The deck of our motion platform is a 4.76 mm aluminium sheet with a rim folded down, and its long sides twist when a load stands between the mounts. Design the piece that closes each side from below into a stiff box.

Take the deck's centre as datum, y toward the middle of the side and x along it. The central opening ends at y = 184 mm. The rim's inner face is at y = 330.2 and hangs 21.2 mm below the sheet's underside. At each end is the foot of a cast mount. Its nearest corner lies at (±218.7, 267.2) before it is rounded to a radius of 8 mm, and its edges run outward from there, one rising 30° toward the rim and one falling 60° away from it.

The feet are fitted later and must stay free. Nothing should show below the rim, and the box must not trap coating liquids. Three per platform, 180 a year.

A flat strip that slopes from sheet to rim makes a closed triangle with them, and needs no bending. It meets the sheet 200 mm from the centre and drops 6°, so it is 13.7 mm lower at the rim. Its underside ends 16.7 mm down, hidden by the rim.

For twist, the closed cell counts. Its area, taken to the middle of each wall, is about 1,440 mm², so the box has about 110,000 mm⁴, against about 6,000 for the open sheet and rim.

The strip is 3.04 mm 5052-H32, which welds to the deck, and is laser-cut to 632 × 131 mm. Each end is notched round a foot with a 6 mm gap and a rounded inner corner. Both long edges are TIG welded, and the strip is coated together with the deck. The ends stay open, which vents the box and lets liquid out.

The part in FreeCAD (millimetres):

```python
"""Top brace, drawn flat: y = 0 is its edge on the sheet, 200 from the deck's centre, and its upper face looks toward the sheet.
Its open ends vent the box"""

import math
import FreeCAD as App
import Part
from FreeCAD import Vector


def sin(degrees):
    return math.sin(math.radians(degrees))


def cos(degrees):
    return math.cos(math.radians(degrees))


CAST_RADIUS = 4
TOP_T = 4.76
TOP_SIDE = 335
PAD_IN = 323
PAD_HALF = 122
BRACE_T, BRACE_IN, BRACE_SLOPE, BRACE_GAP = 3.04, 200, 6, 6  # closes each side into a box between the mounts


def rounded(corners, thickness):
    points = [Vector(corner[0], corner[1], 0) for corner in corners]
    solid = Part.Face(Part.makePolygon(points + points[:1])).extrude(Vector(0, 0, thickness))
    for x, y, radius in [corner for corner in corners if len(corner) == 3]:
        middle = Vector(x, y, thickness / 2)
        edge = min(solid.Edges, key=lambda e: e.CenterOfMass.distanceToPoint(middle))
        solid = solid.makeFillet(radius, [edge])
    return solid


def brace_outline():
    """From the sheet down to the rim; each end is notched round the corner of a mount's foot."""
    rim, out, across = TOP_SIDE - TOP_T, PAD_IN - BRACE_GAP, PAD_HALF + BRACE_GAP
    half = [((out - BRACE_IN * cos(60)) / sin(60), BRACE_IN), (out * sin(60) - across * cos(60), out * cos(60) + across * sin(60), 2 * CAST_RADIUS + BRACE_GAP),
            ((rim * sin(60) - across) / cos(60), rim)]
    flat = [(x, (side - BRACE_IN) / cos(BRACE_SLOPE), *radius) for x, side, *radius in half]
    return flat + [(-x, *rest) for x, *rest in reversed(flat)]


brace = rounded(brace_outline(), BRACE_T)

result = brace
Part.show(result)
```
